A switchboard frame needs a horizontal member that ties its two side posts together and carries the equipment inside; five go into each section, 5,000 a year. The posts' inner faces stand 918 mm apart. Each has two 7 mm holes for M6 screws driven from outside, 20 mm above and below the member's centreline and 16.5 mm behind its front face. Upright rails or bus carriers are screwed to that face from the front, with M6 screws 185 mm either side of the middle and 15.9 mm above and below the centreline. Two of the five also hold a neutral insulator by an M6 bolt from behind, 320 mm to the right of the middle. Allow 350 N of weight, shared between the two rail positions. The room is dry.

The member has to span 918 mm, take screws at both ends and offer a flat face. I fold it from 2.5 mm galvanised sheet as a shallow pan, 76 high and 28 deep. The long flanges stiffen it and the end flanges become its fixing tabs, so nothing is welded. Each rail position puts 175 N at 274 mm from a post, 48 N m. On a section modulus of about 6,900 mm³ that is 7 MPa.

The M6 holes in tabs and face are tapped, so that nobody has to hold a nut inside while driving the screws. Collars drawn 2.3 mm inward make the threads 4.8 mm long. The insulator's holes are plain, 6.6 mm, and sit on both sides, so either end can go left or right. The face must look toward the rails, though: the tabs' holes also line up with the part back to front, and its face is then 33 mm too far back. Punching and tapping on the turret, then bending, suits 5,000 a year of a simple blank. The corners are left open and relieved for the folds.

The part in build123d (millimetres):

```python
"""Cross channel, about the middle of its front face: x runs along it, y up and z forward."""

from math import atan2, cos, degrees, radians, sin
from build123d import *

WIDTH = 965
STEP = 31.75  # the 1.25 in grid of rails, bars and plates
FRAME_T, FRAME_R = 2.5, 2
COVER_T, COVER_R = 1.5, 1.2
TAP = 6
TAP_5 = 5
CLOSE_6 = 6.6
COLLAR = {TAP: 2.3, TAP_5: 1.8}  # how high a tapped collar is drawn up from the sheet
RECESS = 21  # from the skin to the posts' seats and the dead front
PAN_DEPTH = RECESS - 0.5  # a cover bears on its standoffs, and its flanges stay just clear of the seats
SEAM = 2  # between a cover and a post
SCREW_EDGE = 10  # from a cover's edge to its screws
SIDE_POST_Y = 322
SIDE_POST_W = 192
INNER_X = WIDTH / 2 - RECESS - FRAME_T
CROSS_H, CROSS_DEPTH, CROSS_SCREW = 76, 28, 20
CROSS_FRONT_Y = 197.5
SIDE_POST_HOLE = SIDE_POST_W / 2 + SEAM + SCREW_EDGE
PHASE_PITCH = 101.6
RAIL_BACK_X = 185
BAR_X = {"A": -PHASE_PITCH, "B": 0, "C": PHASE_PITCH, "N": 320}


def polar(origin, radius, angle):
    return origin[0] + radius * cos(radians(angle)), origin[1] + radius * sin(radians(angle))


def bearing(a, b):
    return degrees(atan2(b[1] - a[1], b[0] - a[0]))


SIDES = (-1, 1)
UP, DOWN = (Align.CENTER, Align.CENTER, Align.MIN), (Align.CENTER, Align.CENTER, Align.MAX)


def fold(plane, line, t, r, length):
    """Adds a sheet of thickness t, bent along its middle line with inside radius r, centred on the plane."""
    ways = [bearing(a, b) for a, b in zip(line, line[1:])]
    turns = [0, *((b - a + 180) % 360 - 180 for a, b in zip(ways, ways[1:])), 0]
    faces = {s: [polar(p, s * t / 2 / cos(radians(turn / 2)), way + turn / 2 + 90) for p, way, turn in zip(line, [ways[0], *ways], turns)] for s in SIDES}
    with BuildSketch(plane) as section:
        Polygon(*faces[-1], *faces[1][::-1], align=None)
        for s in SIDES:
            for corner, turn in zip(faces[s], turns):
                if turn:
                    fillet(section.vertices().sort_by_distance(corner)[0], r if s * turn > 0 else r + t)
    extrude(section.sketch, amount=length / 2, both=True)


def pierce(plane, spots, d, reach=8):
    """Cuts round holes, to this reach on both sides of the plane."""
    with Locations(*[plane.location * Pos(*spot) for spot in spots]):
        Cylinder(d / 2, 2 * reach, mode=Mode.SUBTRACT)


def collars(plane, spots, d, t, way=1):
    """Draws tapped collars out of a sheet. They stand on the plane, along its normal or against it."""
    with Locations(*[plane.location * Pos(*spot) for spot in spots]):
        Cylinder((d + t) / 2, COLLAR[d], align=UP if way > 0 else DOWN)
    pierce(plane, spots, d, 2 * t)


def trough(width, depth, t):
    """Middle line of a channel whose back lies on 0, with its legs downward."""
    return [((t - width) / 2, -depth), ((t - width) / 2, -t / 2), ((width - t) / 2, -t / 2), ((width - t) / 2, -depth)]


def pan(width, high, depth=PAN_DEPTH, t=COVER_T, r=COVER_R):
    """Adds a pan with its face on z = 0, four flanges and open, relieved corners."""
    relief = 2 * (r + t) + t
    fold(Plane.XZ, trough(width, depth, t), t, r, high - relief)
    fold(Plane.YZ, trough(high, depth, t), t, r, width - relief)


def mirrored(xs, ys):
    return [(s * x, y) for s in SIDES for x in xs for y in ys]


tab_hole = CROSS_FRONT_Y - (SIDE_POST_Y - SIDE_POST_HOLE)
with BuildPart() as channel:
    pan(2 * INNER_X, CROSS_H, CROSS_DEPTH, FRAME_T, FRAME_R)
    for s in SIDES:
        collars(Plane.YZ.offset(s * (INNER_X - FRAME_T)), mirrored([CROSS_SCREW], [tab_hole]), TAP, FRAME_T, -s)
    collars(Plane.XY.offset(-FRAME_T), mirrored([RAIL_BACK_X], [-STEP / 2, STEP / 2]), TAP, FRAME_T, -1)
    pierce(Plane.XY, mirrored([BAR_X["N"]], [0]), CLOSE_6)

result = channel.part
```
